Holds a water-jet tool beside a robot's gripper. Datum: the gripper's roll axis, and the wrist's bend axis square to it; distances are ahead, up and sideways, in mm.

- Wrist: a flat roof 38 up, reaching 38 to either side. M4 threads at 112 and 146 ahead, 24 to either side.
- Tool's yoke: an upright face 92 sideways. Its middle is 213 ahead and 91 up, tipped 7° nose down. Two M6 threads lie 18 above and 18 below that middle, square to the barrel.
- The barrel's axis is 120 sideways.
- Firing pushes back along the barrel with 300 N. The tool weighs about 2 kg.
- The wrist's side lid must still come off sideways below the part.
- It sits at the end of a long arm, so keep it light. Rain and spray.
- 15 a year.

The two faces stand at right angles, so the part is an angle: a 6 mm foot on the roof and an 8 mm upright against the yoke. Milled from solid 7075 it has no weld to soften or warp it, and both faces are cut true to each other. Bare 7075 pits in rain and spray, so the part is black anodised.

The foot is 50 mm wide and overhangs the wrist's side by 46 mm. At the wrist's edge the recoil bends it sideways with 300 × 82 mm = 25 Nm. That acts across its width and gives only 10 MPa. The barrel passes 60 mm from the foot's middle, so it also twists the foot with 18 Nm, about 30 MPa.

Seen from above, the foot's front edge runs into the upright with a 10 mm radius. The upright leans forward to the yoke, and a long hole through it saves mass.

Nothing hangs below the roof, so the lid slides out underneath. Four M4 screws hold the foot and two M6 the yoke.

The model, in CadQuery:

```python
"""Tool arm. x runs ahead from the bend axis and y down from the roll axis; z runs sideways, with the roll axis at z = 48."""

from math import acos, atan2, cos, hypot, pi, radians, sin
import cadquery as cq

CLEAR = {2.5: 2.9, 3: 3.4, 4: 4.5, 5: 5.5, 6: 6.6, 8: 9}  # ISO 273 clearance holes
BIG_CORNER = 10
JOINT_GAP = 10
WRIST_BODY_WIDE = 76
ROLL_SIDE = JOINT_GAP + WRIST_BODY_WIDE / 2
TOOL_AT, TOOL_TILT = (213, 91), 7  # the yoke's middle: ahead of and above the wrist bend
TOOL_SIDE = 120  # beside the roll axis, so that the wide open jaws roll past the barrel
YOKE_HALF = 28
TOOL_ARM, TOOL_FOOT = 8, 6
TOOL_FOOT_SCREWS = [(x, ROLL_SIDE + z) for x in (112, 146) for z in (-24, 24)]
YOKE_SCREWS = [(0, -18), (0, 18)]


def wrap(body, a, b):
    """Draws arcs and tangents round two circles (x, y, r)."""
    way = atan2(b[1] - a[1], b[0] - a[0])
    spread = acos((a[2] - b[2]) / hypot(b[0] - a[0], b[1] - a[1]))

    def on(circle, angle):
        return circle[0] + circle[2] * cos(angle), circle[1] + circle[2] * sin(angle)

    return (
        body.moveTo(*on(a, way + spread))
        .threePointArc(on(a, way + pi), on(a, way - spread))
        .lineTo(*on(b, way - spread))
        .threePointArc(on(b, way), on(b, way + spread))
        .close()
    )


def tool_point(along, up):
    """A point of the tool's frame on the wrist body's side, where +y is down."""
    a = radians(TOOL_TILT)
    return TOOL_AT[0] + along * cos(a) + up * sin(a), -TOOL_AT[1] + along * sin(a) - up * cos(a)


roof, face = -WRIST_BODY_WIDE / 2, ROLL_SIDE + TOOL_SIDE - YOKE_HALF

# Arm plate; the third number rounds the corner
corners = [
    (102, roof, 0),
    (163, roof, 0),
    (*tool_point(17, -26), 6),
    (*tool_point(17, 26), 6),
    (*tool_point(-17, 26), 12),
    (102, roof - 16, 6),
]
plate = (
    cq.Workplane("XY", origin=(0, 0, face - TOOL_ARM))
    .polyline([(x, y) for x, y, r in corners])
    .close()
    .extrude(TOOL_ARM)
)
for x, y, r in corners:
    if r:
        plate = plate.edges(cq.selectors.NearestToPointSelector((x, y, face - TOOL_ARM / 2))).fillet(r)

plate = (
    plate.faces(">Z")
    .workplane(origin=(0, 0, 0))
    .pushPoints([tool_point(*p) for p in YOKE_SCREWS])
    .hole(CLEAR[6])
)
window = wrap(cq.Workplane("XY", origin=(0, 0, face - TOOL_ARM)), (160, -61, 10), (184, -78, 13)).extrude(TOOL_ARM)
plate = plate.cut(window)

# Foot on the wrist body's roof
foot = (
    cq.Workplane("XZ", origin=(0, roof, 0))
    .polyline([
        (102, ROLL_SIDE - 31),
        (152, ROLL_SIDE - 31),
        (152, face - TOOL_ARM),
        (163, face - TOOL_ARM),
        (163, face),
        (102, face),
    ])
    .close()
    .extrude(TOOL_FOOT)
    .edges(cq.selectors.NearestToPointSelector((152, roof - TOOL_FOOT / 2, face - TOOL_ARM)))
    .fillet(BIG_CORNER)
    .faces("<Y")
    .workplane(origin=(0, 0, 0))
    .pushPoints(TOOL_FOOT_SCREWS)
    .hole(CLEAR[4])
)

result = plate.union(foot)
```
